Design the side wall of a small wooden box that carries a coffee mill. It joins the front rail, back wall, base and top. Heights are from its lower edge.

- The box is 123 mm deep outside and 82.5 mm high.
- Back wall: 14 mm thick, with six fingers, each nominally 7.5 mm high, starting at 0, 15, 30, 45, 60 and 75 mm.
- Front rail: 14 mm thick, with three such fingers, starting at 45, 60 and 75 mm. Below it is the drawer opening.
- The cut flanks of these fingers are each 0.05 mm under size.
- Base: 13 mm thick, held by two 3.5 × 30 wood screws from below.
- Top: 13 mm thick, held by two 1.8 × 35 nails from above.
- Screws and nails stand 31 mm each side of the middle of the depth.
- Up to 100 N on the mill's handle, sideways or down.
- Quantity: 40,000 a year, two to a box.

The wall is a cherry board of 123 × 82.5 × 14 mm with its grain from front to back. The fingers then have long grain and don't snap off, and screws and nails enter the long edges, not end grain, where they would hold poorly.

The slots are 14 mm deep, to match the boards they meet: six at the back and three at the front. Each is opened by 0.05 mm a flank. With the same taken off the mating finger, that leaves 0.1 mm for glue. Below 45 mm the front end is left whole and frames the drawer.

The screw pilots are 2.4 mm and 18 mm deep, for the 17 mm of screw that reaches past the base. The nail pilots are 1.4 mm and 14 mm deep, so the nail still drives its last 8 mm into solid wood. The board is sawn, routed, drilled in a jig and varnished.

CAD program (FreeCAD, mm):

```python
"""Side."""

import FreeCAD as App
import Part
from FreeCAD import Vector

BOX, WALL_T = 123, 14
FINGER, FINGERS, RAIL_FINGERS = 7.5, 11, 5
GLUE = 0.05  # off each flank of a finger
WALL_H = FINGERS * FINGER
FIX_Y = 31  # nails and base screws, each side of the middle
NAIL_PILOT = 1.4
SCREW_PILOT = 2.4
SCREW_DEPTH, NAIL_DEPTH = 18, 14
EVEN = [(k * FINGER, (k + 1) * FINGER) for k in range(0, FINGERS, 2)]
SIDE_SLOTS = (EVEN[-(RAIL_FINGERS + 1) // 2:], EVEN)


def fingered(length, height, thick, left, right):
    """A board on edge with its grain along X, and finger slots as deep as it is thick."""
    board = Part.makeBox(length, thick, height, Vector(-length / 2, -thick / 2, 0))
    for x, slots in ((-length / 2, left), (length / 2 - thick, right)):
        for low, high in slots:
            slot = Part.makeBox(
                thick, thick, high - low + 2 * GLUE, Vector(x, -thick / 2, low - GLUE)
            )
            board = board.cut(slot)
    return board


side = fingered(BOX, WALL_H, WALL_T, *SIDE_SLOTS)
for z, pilot, depth in ((0, SCREW_PILOT, SCREW_DEPTH), (WALL_H - NAIL_DEPTH, NAIL_PILOT, NAIL_DEPTH)):
    for x in (-FIX_Y, FIX_Y):
        side = side.cut(Part.makeCylinder(pilot / 2, depth, Vector(x, 0, z)))

result = side.removeSplitter()
Part.show(result)
```
